Air at up to 650 °C leaves a blower through a welded stainless nozzle, and this part joins the nozzle's tube to the blower's heater collar. All sizes are about the tube's axis. The tube is 60 mm outside and 57 mm inside, and is fixed permanently to the part's outer face. A mica gasket, 84 mm outside, 57 mm inside and 1.5 mm thick, lies between the part and the collar; the collar has four M4 threads at radius 35.5 mm, at 45 degrees and every 90 from there. Spring washers 7 mm across go under the screw heads. A 56 mm mica sleeve around the heater must pass through the middle. A knock on the nozzle puts up to 10 N m on this joint. The yearly quantity is 300.

Welding to a stainless tube in this heat calls for the same metal, so the flange is 304. A flat ring is enough: 84 mm outside to back the whole gasket, and 57 mm inside so that its bore continues the tube's and lets the 56 mm sleeve through. The tube's end stands on the face, where the torch can reach round it.

The thickness is 3 mm. With 10 N m tipping the ring about its edge, the farthest screw carries at worst about 80 N, only 5.5 mm from the tube's wall. Over some 15 mm of ring width that bends the plate to roughly 19 MPa, which leaves room for the strength lost when hot.

The four holes are 4.5 mm, and the washers clear the tube by 2 mm, so the weld there must stay small. Everything lies in one plane, and the laser cuts it complete.

The part in CadQuery (millimetres):

```python
"""Nozzle flange."""

from math import cos, radians, sin
import cadquery as cq

SHEET = 3.04
CLEAR = {3: 3.4, 4: 4.5, 5: 5.5, 6: 6.6, 8: 9, 10: 11}


def polar(r, angle):
    return r * cos(radians(angle)), r * sin(radians(angle))


COLLAR_Z = 66
FLANGE_D = 84
GASKET = 1.5
TUBE_D = 60
TUBE_WALL = 1.5
FLANGE_Z = COLLAR_Z + GASKET
NOZZLE_SCREWS = [polar(35.5, a) for a in (45, 135, 225, 315)]

result = (
    cq.Workplane("XY", origin=(0, 0, FLANGE_Z))
    .circle(FLANGE_D / 2)
    .circle(TUBE_D / 2 - TUBE_WALL)
    .pushPoints(NOZZLE_SCREWS)
    .circle(CLEAR[4] / 2)
    .extrude(SHEET)
)
```
